We need the wide-headed line contact for a locking plug that carries 30 A all day. Heights are from the plug's face, radii from its axis, and sideways is positive toward locking.

The socket takes a curved blade, 1.8 mm thick on a 25.4 mm circle and 19.8 high. The neck is 5.8 wide; from 9.3 up, a head at most 9.8 wide must catch behind the socket's wall on the positive side. A 3.4 mm detent hole sits 15.9 high, 0.3 sideways.

The plastic body takes the blade from behind. It has a slot 10.4 wide between 1.5 and 2.5 below the face, then grooves for a flat tail: 14.8 wide, centre 0.6 sideways, inner face at radius 12.5, 6.5 to 20.9 below.

Wire is squeezed on the tail's inner face at -3.8 sideways, to 0.8 to 1.55 high, by a plate on a No. 10 screw (0.6 sideways, 13.7 below, 2,340 N). Axial load is 89 N, sideways 79 N at the shoulder. Make 200,000 yearly.

Continuous current asks for few joints, so contact and terminal are one C260 brass stamping. The neck is the narrowest part of the path: 30 / (5.8 × 1.8) = 2.9 A/mm². Sideways load bends it with 79 × 10.3 / 10.1 = 81 MPa, well within the brass.

On the locking side the head steps out square by 2 mm, to hold against a pull. On the other side it tapers back to the neck. The tip and the locking edge have coined lead-ins, 0.3 mm deep, so they slip into the socket's contact. At the tip they are 1.5 long; on the locking edge a flat ramp meets the curved faces, and is 1.1 long inside and 1.9 outside.

At 10.2 mm wide the blade fills its face slot. The wider tail stops on its shoulders in the body's grooves.

Two 0.8 mm dimples on the tail support the plate opposite the wire. Half of the screw's seat slopes by 5 degrees, so that the screw can tilt with the plate on thick wire.

The strip is curved, embossed and coined before the holes are pierced.

The model, in CadQuery:

```python
"""Blade X."""

from math import cos, radians, sin, sqrt
import cadquery as cq

BLADE_R, BLADE_T = 12.7, 1.8
BLADE_IN, BLADE_OUT = BLADE_R - BLADE_T / 2, BLADE_R + BLADE_T / 2
LINE_H, SHOULDER_H = 19.8, 9.3
NECK_W, HEAD_W = 5.8, 9.8
COIN, COIN_L = 0.3, 1.5  # lead-in, coined on both faces of each tip and of a line blade's locking edge
LINE_TAPER = 17  # height at which a head starts to narrow toward its neck
DETENT_D, DETENT_Y, DETENT_H = 3.4, 0.3, 15.9  # takes the dimple of the socket's contact
STRIP_ARC, FLANGE_START = 50, 2  # half the strip's arc, in degrees, and the height from which the locking edge is coined
PLUG_W, PLUG_Z = 10.2, -1
TAIL_X, TAIL_W, TAIL_TOP, TAIL_HOLE = 12.5, 14.8, -6.5, 5.2
TERMINAL_Y = 0.6
TERMINAL_Z = -13.7
HEEL_Y, HEEL_H, HEEL_D, HEEL_STEP = 4.5, 0.8, (5, 1.4), 8.4  # the plate's fulcrum; pressed, doubled 16 AWG stands about 0.8 high and 10 AWG 1.55
ROCKER_D, ROCKER_ANGLE = 10, 5  # the head's seat slopes on the wire's side, so that screw and plate rock as one over a thick wire
FACE_T = 2.5
POCKET_H = 21
PLAY = 0.2


def strip_section():
    """A band between two radii of the blade circle, at the back of the face."""
    c, s = cos(radians(STRIP_ARC)), sin(radians(STRIP_ARC))
    return (
        cq.Workplane("XY", origin=(0, 0, -FACE_T))
        .moveTo(BLADE_IN * c, -BLADE_IN * s)
        .threePointArc((BLADE_IN, 0), (BLADE_IN * c, BLADE_IN * s))
        .lineTo(BLADE_OUT * c, BLADE_OUT * s)
        .threePointArc((BLADE_OUT, 0), (BLADE_OUT * c, -BLADE_OUT * s))
        .close()
    )


def blade_outline():
    """Seen from outside, as (y, z): tail, plug, neck, and a head whose square shoulder locks behind the socket's wall."""
    neck, plug, toe = NECK_W / 2, PLUG_W / 2, HEAD_W / 2
    head = [(toe, SHOULDER_H), (toe, LINE_H), (-toe, LINE_H), (-toe, LINE_TAPER), (-neck, SHOULDER_H)]
    left, right = ([(side * neck, PLUG_Z), (side * plug, PLUG_Z), (side * plug, TAIL_TOP),
                    *((TERMINAL_Y + side * TAIL_W / 2, z) for z in (TAIL_TOP, PLAY / 2 - POCKET_H))] for side in (-1, 1))
    return [*left, *reversed(right), (neck, SHOULDER_H), *head]


def heel(x, less):
    """Two cones that stand inward from x."""
    cones = cq.Workplane("XY")
    for side in (-1, 1):
        cones = cones.add(cq.Solid.makeCone(
            HEEL_D[0] / 2 - less, HEEL_D[1] / 2 - less, HEEL_H,
            pnt=cq.Vector(x, HEEL_Y, TERMINAL_Z + side * HEEL_STEP / 2), dir=cq.Vector(-1, 0, 0),
        ))
    return cones.combine()


def formed_strip():
    """Curved down to the back of the face and flat at the tail, embossed and coined, before it is trimmed to its outline."""
    half = TAIL_W / 2 + 3
    tail_section = (
        cq.Workplane("XY", origin=(0, 0, TAIL_TOP))
        .polyline([(TAIL_X, -half), (TAIL_X, half), (TAIL_X + BLADE_T, half), (TAIL_X + BLADE_T, -half)])
        .close()
    )
    transition = cq.Solid.makeLoft([strip_section().val(), tail_section.val()])
    strip = (
        strip_section().extrude(FACE_T + LINE_H + 3)
        .union(cq.Workplane(obj=transition))
        .union(tail_section.extrude(-POCKET_H))
    )

    # the heel's two dimples and their pits
    strip = strip.union(heel(TAIL_X, 0)).cut(heel(TAIL_X + BLADE_T, 0.1))

    # the coined half of the head's seat
    slope = radians(ROCKER_ANGLE)
    seat = cq.Plane(
        origin=(TAIL_X + BLADE_T, TERMINAL_Y, TERMINAL_Z), xDir=(0, 0, 1), normal=(cos(slope), -sin(slope), 0)
    )
    strip = strip.cut(cq.Workplane(seat).circle(ROCKER_D / 2).extrude(BLADE_T))

    for r, inward in ((BLADE_IN, COIN), (BLADE_OUT, -COIN)):
        ramp = [(r - inward, -2 * COIN_L), (r + inward, 0), (r + inward, 0.3), (r - inward, 0.3)]  # radius, and distance past the edge
        tip_coin = (
            cq.Workplane("XZ")
            .polyline([(-radius, LINE_H + past) for radius, past in ramp])
            .close()
            .revolve(360, (0, 0, 0), (0, 1, 0))
        )
        edge_coin = (
            cq.Workplane("XY", origin=(0, 0, FLANGE_START))
            .polyline([(sqrt(radius ** 2 - (HEAD_W / 2 + past) ** 2), HEAD_W / 2 + past) for radius, past in ramp])
            .close()
            .extrude(LINE_H)
        )
        strip = strip.cut(tip_coin).cut(edge_coin)
    return strip


outline = (
    cq.Workplane("YZ")
    .polyline(blade_outline())
    .close()
    .extrude(2 * BLADE_R)
    .edges("|X and (>Z or <Z)")
    .fillet(1)
    .edges("|X")
    .edges(cq.selectors.BoxSelector((0, 0, SHOULDER_H - 0.01), (2 * BLADE_R, HEAD_W, SHOULDER_H + 0.01)))
    .fillet(0.4)
)

blade = formed_strip().intersect(outline)
for y, z, d in ((DETENT_Y, DETENT_H, DETENT_D), (TERMINAL_Y, TERMINAL_Z, TAIL_HOLE)):
    blade = blade.cut(cq.Workplane("YZ").center(y, z).circle(d / 2).extrude(2 * BLADE_R))

result = blade
```
